- On a robot's rocking wheel arm, this piece takes the push of a level coil spring and meets a stop at each end of travel.
- Datum: the spring's axis, with the arm level.
- Steel arm: its inner face is 37.2 mm to one side; there it has an upright lug 21 mm wide. Its pivot is 75 mm below the axis, and it rocks 7.25 degrees each way.
- A fixed 12 mm post runs along the axis, through this piece, and must never touch it.
- Spring: 28 mm outside, 23.5 inside, 37 N at rest.
- Stops: round, 22 mm across, one on each side, up to 350 N.
- Room: a board shelf 20 mm from the axis on the side away from the arm; screw heads 25 mm below.
- Quantity: 6,000 a year, two per robot.

The arm is steel and the load is a push square to a flat face, so this is a laser-cut plate of mild steel, welded edge-on to the arm's lug.

The hole has to clear a post that stays level while the plate tips. At 7.25 degrees a 16 mm hole in 5 mm plate leaves 8 cos 7.25° − 2.5 sin 7.25° − 0.6 − 6 = 1.0 mm, where 0.6 mm is the drop of the hole's centre. The hole still leaves a ring 3 mm wide under the 22 mm stops, and the whole spring bears on the plate.

The plate is 36 mm high and reaches 18 mm past the axis, 2 mm short of the shelf. It bends most at the weld: 350 N × 37.2 mm = 13 N m on 36 × 5² / 6 = 150 mm³, or 87 MPa. The two free corners are rounded to 10 mm. It is zinc plated together with the welded arm.

The model, in CadQuery:

```python
"""Spring seat. The spring's axis is the origin, and X points to the arm."""

import cadquery as cq

ARM_Y = 144
ARM_T = 8
ARM_INSIDE = ARM_Y - ARM_T / 2
BUSH_FLANGE = 1
END_PLAY = 0.2
FORK_WIDTH = 72
FORK_Y = ARM_INSIDE - END_PLAY - BUSH_FLANGE - FORK_WIDTH / 2
SEAT = 36
SEAT_T = 5
SEAT_HOLE = 16

seat = (
    cq.Workplane("XY", origin=(-SEAT / 2, 0, 0))
    .box(SEAT / 2 + ARM_INSIDE - FORK_Y, SEAT, SEAT_T, centered=(False, True, False))
    .edges("|Z")
    .edges("<X")
    .fillet(10)
    .faces(">Z")
    .workplane(origin=(0, 0, 0))
    .hole(SEAT_HOLE)
)

result = seat
```
